- Sets the height and tilt of a heavy sliding column by filling the gap between its foot and one of four guide shoes.
- Datum: the middle of the shoe's inner edge. The shoe's top is 130 mm long and 80 mm wide, with its two outer corners cut back by 20 mm.
- Two M10 screws join foot and shoe, 25 mm either side of the middle and 20 mm from the inner edge.
- Nominal gap: 2 mm, made up on site in fine steps.
- It has to go in and out from the outer side with the screws slackened, not removed.
- Load: up to 29 kN squeezing it, of which 19 kN is clamping.
- Dust, and oil from the rails.
- 120 a year.

The screws stay in place while the height is set, so plain holes won't do. Two slots 11 mm wide open at the inner edge, and the shim slides in from outside until they embrace the M10 screws. The slots' round ends are centred on the screws, 20 mm in.

The outline otherwise follows the shoe: 130 × 80 mm with the outer corners cut back by 20 mm, so nothing sticks out. That keeps about 9,450 mm² in contact, and 29 kN gives only 3 MPa.

Stainless sheet doesn't rust in the joint, where rust would change the height. The shim is laser cut, 2 mm thick; thinner leaves for the fine steps use the same outline. Apart from those at the slots' mouths, all corners are rounded to 2 mm, which helps it slide in and spares fingers.

CAD program (CadQuery, mm):

```python
"""Shoe shim. Its open slots let it slide in from the side, with the screws only slackened.

y = 0 lies midway between the rails, so the middle of the shoe's inner edge is at (0, 198); +y points outward, and the shoe's top is at z = 0.
"""

import cadquery as cq

CLEARANCE = {3: 3.4, 4: 4.5, 6: 6.6, 8: 9, 10: 11, 12: 13.5, 16: 17.5}
SHOE_L = 130
SHOE_INNER = 198
SHOE_OUTER = 278
SHOE_SHIM_T = 2
SHOE_CORNER = 20  # cut back, to stay under the foot's round corners
SHOE_SCREW_X = 25
SHOE_SCREW_Y = 218
SHOE_SCREWS = [(-SHOE_SCREW_X, SHOE_SCREW_Y), (SHOE_SCREW_X, SHOE_SCREW_Y)]

leaf = (
    cq.Workplane("XY")
    .center(0, (SHOE_INNER + SHOE_OUTER) / 2)
    .rect(SHOE_L, SHOE_OUTER - SHOE_INNER)
    .extrude(SHOE_SHIM_T)
    .edges("|Z")
    .edges(">Y")
    .chamfer(SHOE_CORNER)
    .edges("|Z")
    .fillet(2)
)

slots = (
    cq.Workplane("XY")
    .pushPoints([(x, SHOE_INNER) for x, _ in SHOE_SCREWS])
    .slot2D(2 * (SHOE_SCREW_Y - SHOE_INNER) + CLEARANCE[10], CLEARANCE[10], 90)
    .extrude(SHOE_SHIM_T)
)

result = leaf.cut(slots)
```
